This part hangs one gearmotor of a driverless cart tugger under a horizontal 4 mm steel deck. Measured from the output shaft's axis, the deck's underside is 166.5 mm up, with a slot 30.25 × 4.25 mm centred above the shaft, and a 4 mm upright rib meets the part's motor side on the centre line, reaching 65 mm down from the deck. The gearhead takes four M6 screws, at ±22 mm across and 20 mm down, and at ±28 mm across and 38 mm up; a 25 mm sprocket hub turns right through the part. The chain pulls level, along the part's width, with 575 N rated and 1.8 times that at peak, and the motor must shift 8 mm in that direction to tension it. The gearmotor weighs 4.2 kg. Use is indoors, and 60 are needed a year.

The part is a flat plate in the plane of the chain's pull, where sheet is stiffest. I laser-cut it from 4 mm S235 and weld it to deck and rib.

It is 80 mm wide. At the deck the rated pull gives 575 × 0.1665 = 96 N m on 4 × 80²/6 = 4,267 mm³, or 22 MPa, and 40 MPa at peak. The motor's overhanging weight goes into the rib.

All five openings are slots lengthened by 8 mm, so the whole gearmotor slides to tension the chain. The four for M6 are 6.6 mm wide. The middle one is 29 mm wide, which leaves 2 mm round the turning hub. The plate ends 37 mm below the shaft, with 13.7 mm of metal under the lower slots.

A 30 mm tab enters the deck's slot and sets the position without a fixture. It stops 0.5 mm short of the deck's top, which leaves room for weld.

CAD program (build123d, mm):

```python
"""Motor hanger. The slots let the gearmotor slide to tension the chain."""

from build123d import *

PIPE_D = 28
PIPE_R = PIPE_D / 2
MID_Z = 225
JOINT_T = 2.5
JOINT_R = PIPE_R + JOINT_T
PLATE = 4
TAB_W = 30
TAB_SINK = 0.5
CLEAR = {3: 3.4, 4: 4.5, 5: 5.5, 6: 6.6, 8: 9, 10: 11}
DECK_Z = MID_Z + JOINT_R
HANGER_W = 80
HANGER_DROP = 37
TENSION = 8
WHEEL_D = 150
AXLE_Z = WHEEL_D / 2
SMALL_TEETH = 12
MOTOR_SPROCKET = dict(teeth=SMALL_TEETH, tip_d=40, hub_d=25, length=25, bore=14, key=5, keyway=9.3, screw=5, screw_z=13)
HUB_SLOT = MOTOR_SPROCKET["hub_d"] + 4        # its hub turns in the hanger's slot, with 2 all round
GEARHEAD_SCREWS = ((-22, -20), (22, -20), (-28, 38), (28, 38))
ON_EDGE = (Align.CENTER, Align.MIN)
CUT = Mode.SUBTRACT


def slots(length, w, z0, z1, spots=((0, 0),), plane=Plane.XY, angle=0, mode=CUT):
    with BuildSketch(plane.offset(z0)) as sketch:
        with Locations(list(spots)):
            SlotOverall(length, w, rotation=angle)
    extrude(sketch.sketch, z1 - z0, dir=plane.z_dir, mode=mode)


def hanging_plate(w, drop):
    """A plate from drop below the shaft up to the deck."""
    with BuildSketch() as sketch:
        with Locations((0, -drop)):
            Rectangle(w, DECK_Z - AXLE_Z + drop, align=ON_EDGE)
        fillet(sketch.vertices().group_by(Axis.Y)[0], 12)
        with Locations((0, DECK_Z - AXLE_Z)):
            Rectangle(TAB_W, PLATE - TAB_SINK, align=ON_EDGE)
    return sketch.sketch


with BuildPart() as hanger:
    extrude(hanging_plate(HANGER_W, HANGER_DROP), PLATE)
    slots(HUB_SLOT + TENSION, HUB_SLOT, 0, PLATE)
    slots(CLEAR[6] + TENSION, CLEAR[6], 0, PLATE, GEARHEAD_SCREWS)

result = hanger.part
```
